The control panel of a kitchen cooker is a sloping steel face with displays, a lamp and two knobs. It needs a dark, wipeable skin that hides the cut-outs and the screw posts.

- Datum: the panel's centre line and the foot of its slope. Positions are (right, up), in mm.
- Between its bends the flat face runs from 36 mm left to 37 mm right of the centre line. It is 534 mm long.
- Two displays, 42 × 25 mm, flush with the steel, at (3, 496) and (3, 467).
- Two knob bushes, 7 mm, at (0, 422) and (0, 351). The knobs stand 2.5 mm off the steel.
- One 5 mm lamp at (−25, 494), which stands through.
- Six screw posts, 4.2 mm, their ends flush with the steel, at (±24, 336), (±24, 432) and (±24, 516).
- Fat, steam, detergent and wet hands; no load but a finger.
- Yearly need: 1,200.

A skin that is wiped all day should have few edges, so one strip covers nearly the whole slope: 66 mm wide, running from 50 to 520 mm. It stays at least 3 mm inside the flat on each side and never has to follow a bend, where it would peel.

Polycarbonate film takes knocks that would chip paint on steel, though strong alkaline cleaners must be kept off it. At 1 mm thick it lies flat over the posts' ends and still leaves 1.5 mm under the knobs. It is cut by laser, so a new layout needs no die.

The display openings are 40 × 23 mm, 1 mm smaller than the displays on every side. That hides the gap around them; clear film goes across. Knob and lamp holes are 7.5 and 5.5 mm, a close ring around each part. The strip is held by adhesive.

By itself, the strip does not keep water out at these three holes. Each ring is open by at least 0.25 mm, the holes in the steel are no tighter, and water that runs down the slope creeps through to the board behind. So all three rings are filled with clear alkoxy silicone once the strip is on, before the knobs are fitted. It is a neutral-cure kind that doesn't craze polycarbonate, as some others can. Around each bush it stands up in a bead of at most 0.5 mm, clear of the knob, and is kept off the shaft; around the lamp it is wiped flush. To take the board out, the rings must first be cut free, and they are filled afresh afterwards.

The part in CadQuery (millimetres):

```python
"""Display overlay."""

import cadquery as cq

OVERLAY_W, OVERLAY_FROM, OVERLAY_TO, OVERLAY_T = 66, 50, 520, 1
KNOBS = [(0, 422), (0, 351)]
DISPLAYS, DISPLAY_W, DISPLAY_H = [(3, 496), (3, 467)], 42, 25
LAMP = (-25, 494)


def pierce(body, plane, points, d, depth=6):
    """Round holes that reach depth to both sides of the plane."""
    holes = cq.Workplane(plane).pushPoints(points).circle(d / 2).extrude(depth, both=True)
    return body.cut(holes)


def overlay_blank():
    return (
        cq.Workplane("XY")
        .center(0, (OVERLAY_FROM + OVERLAY_TO) / 2)
        .rect(OVERLAY_W, OVERLAY_TO - OVERLAY_FROM)
        .extrude(OVERLAY_T)
        .edges("|Z")
        .fillet(1)
    )


windows = (
    cq.Workplane("XY")
    .pushPoints(DISPLAYS)
    .rect(DISPLAY_W - 2, DISPLAY_H - 2)
    .extrude(OVERLAY_T)
    .edges("|Z")
    .fillet(1)
)

overlay = overlay_blank().cut(windows)
overlay = pierce(overlay, "XY", KNOBS, 7.5)  # these rings and the lamp's are filled with silicone once the strip is on
overlay = pierce(overlay, "XY", [LAMP], 5.5)

result = overlay
```
